A live brass electrode holder is clamped on an earthed steel rod, with an insulating cup between them. A pin through all three keeps the holder from turning or pulling off if the clamp slips.

Depths from the holder's outer side face:
- holder: blind hole, reamed 8 mm, 44 mm deep;
- cup: 8.1 mm hole, walls from 11 to 14 mm and from 36 to 39 mm;
- rod: 8.1 mm hole, from 14 to 36 mm.

The pin must not join holder and rod electrically; about 10 V DC stands between them, in damp surroundings. It must stay in by itself, and come out again from the open end when the holder is changed. The drive can pull with 5000 N if the caps stick. One per gun, 300 guns a year.

A bare steel pin would short the holder to the rod, and a solid one of laminate would break under the full pull (see below). The pin is therefore a steel dowel, 6 mm in diameter and 40 mm long (ISO 8735, through-hardened), bonded with epoxy into a tube of glass-epoxy laminate. The tube's wall of nearly 1 mm keeps the steel from the rod. In the parts list glass-epoxy replaces phenolic, and the dowel is added.

At 7.96 mm the tube slides through all the holes. Only its outer 3 mm measure 8.05 mm and press into the holder's reamed hole. The dowel lies flush with the tube's inner end, so this ring is hollow and gives way: it grips with roughly 200 N, plenty for a pin of 10 g. Pressed in over the steel along its whole length, the tube would take about 10 kN to pull, and an M4 screw breaks at about 7 kN.

It is 43 mm long, which leaves 1 mm at the bottom of the blind hole and puts 4 mm of pin in the holder beyond the cup. If the clamp gave no help at all, 5000 N would shear it in two places: 5000 / (2 × 28.3 mm²) = 88 MPa, counting the steel alone. Bending is worse. At the far end the holder carries 2500 N about 5 mm from the rod's face (the cup's 3 mm wall and half of the 4 mm beyond it): 2500 × 5 / 21.2 mm³ = 590 MPa at that face. Inside the rod the bending still grows: if the rod presses evenly along its 22 mm, it reaches 2500 × (5 + 11 − 5.5) / 21.2 mm³ = 1240 MPa at the middle. The dowel's steel, hardened to at least 550 HV, yields at about 1500 MPa. The tube bends with it, but has only a tenth of its stiffness and sees about 160 MPa. Glass-epoxy breaks in bending at about 350 MPa, phenolic at 100 to 150 MPa. A solid 8.05 mm pin would reach 2500 × 10.5 / 51 mm³ = 515 MPa and break in either. The tube's short far end would be pressed hard as well, so this case is to be tested, and the insulation measured afterwards.

A blind hole gives no way to drive the pin out. The dowel therefore lies with its M4 thread toward the outer end, for a pulling screw. Its drilling stops about 13 mm in, before the loaded section at the rod.

The model of the tube, in build123d (the dowel is bought):

```python
"""Tube of the cross pin. Insulates the steel dowel that keeps the live holder from turning and from pulling off."""

from dataclasses import dataclass
from build123d import *

NZ = (0, 0, -1)
CROSS_PIN_D = 7.96  # slides in the holder's 8 mm hole
GRIP_D, GRIP_L = 8.05, 3  # the outer end presses into it, and stays hollow
CORE_BORE = 6.05  # for a dowel ISO 8735 6 m6 x 40, bonded in flush with the inner end
LEAD_IN = 0.5
CROSS_PIN_L = 43


@dataclass
class Holes:
    """A set of like holes: their mouths, the way into the metal, and their form."""
    kind: str
    at: list
    way: tuple
    d: float
    depth: float
    blind: bool = False
    pitch: float = 0
    seat: tuple = ()  # counterbore: diameter, depth
    sink: float = 0  # countersink: diameter
    floor: float = 0  # depth of a flat floor under a thread
    zone: float = 0  # position tolerance: the zone's diameter

    @property
    def pilot(self):
        """The drill that comes before the tap or reamer."""
        if self.kind == "tapped":
            size = self.d - self.pitch
            return round(size + 0.001, 1) if size < 13 else round(size * 2) / 2
        return round(self.d - 0.2, 1) if self.kind == "reamed" else self.d

    @property
    def drilled_to(self):
        extra = {"tapped": 3 * self.pitch, "reamed": 0.5}.get(self.kind, 0)
        return self.floor or self.depth + extra * self.blind

    def section(self):
        r, core, end = self.d / 2, self.pilot / 2, self.drilled_to
        if self.seat:
            mouth = [(self.seat[0] / 2, 0), (self.seat[0] / 2, self.seat[1]), (r, self.seat[1])]
        elif self.sink or self.kind in ("reamed", "bored"):
            rim = self.sink / 2 or r + LEAD_IN
            mouth = [(rim, 0), (r, rim - r)]
        else:
            mouth = [(r, 0)]
        below = [(core, self.depth), (core, end)] if end > self.depth else []
        pointed = self.blind and not self.floor and self.kind not in ("flat", "bored")
        return [(0, 0), *mouth, (r, self.depth), *below, (0, end + 0.3 * 2 * core * pointed)]


def drilled(at, way, d, depth, **more):
    return Holes("drilled", at, way, d, depth, **more)


def drill(holes):
    """Cuts a table of holes in the part being built."""
    for h in holes:
        cutter = Solid.revolve(Face(Wire.make_polygon([(r, 0, z) for r, z in h.section()])), 360, Axis.Z)
        with Locations(*[Plane(p, z_dir=h.way) for p in h.at]):
            add(cutter, mode=Mode.SUBTRACT)


def outline(corners, plane=Plane.XY):
    """A sketch through corners (x, y) or (x, y, radius)."""
    with BuildSketch() as sketch:
        Polygon(*[c[:2] for c in corners], align=None)
        for x, y, *radius in corners:
            if radius and radius[0]:
                fillet(sketch.vertices().sort_by_distance((x, y, 0))[0], radius[0])
    return plane * sketch.sketch


def spin(outside, inside=None, mode=Mode.ADD):
    """Revolves a turned profile about Z; both lists are (radius, z) with z rising."""
    inside = inside or [(0, outside[0][1]), (0, outside[-1][1])]
    revolve(outline(list(dict.fromkeys(outside + inside[::-1])), Plane.XZ), Axis.Z, mode=mode)


def barrel(d, z0, z1, c=LEAD_IN):
    """A diameter with both ends chamfered; a negative c suits a bore."""
    return [(d / 2 - c, z0), (d / 2, z0 + abs(c)), (d / 2, z1 - abs(c)), (d / 2 - c, z1)]


GRIP_FOOT = -GRIP_L - LEAD_IN
CROSS_PIN = ([*barrel(CROSS_PIN_D, -CROSS_PIN_L, 0)[:2], (CROSS_PIN_D / 2, GRIP_FOOT), *barrel(GRIP_D, GRIP_FOOT, 0)[1:]],)
CROSS_PIN_HOLES = [drilled([(0, 0, 0)], NZ, CORE_BORE, CROSS_PIN_L)]
profile = CROSS_PIN
holes = CROSS_PIN_HOLES

with BuildPart() as part:
    spin(*profile)
    drill(holes)

result = part.part
```
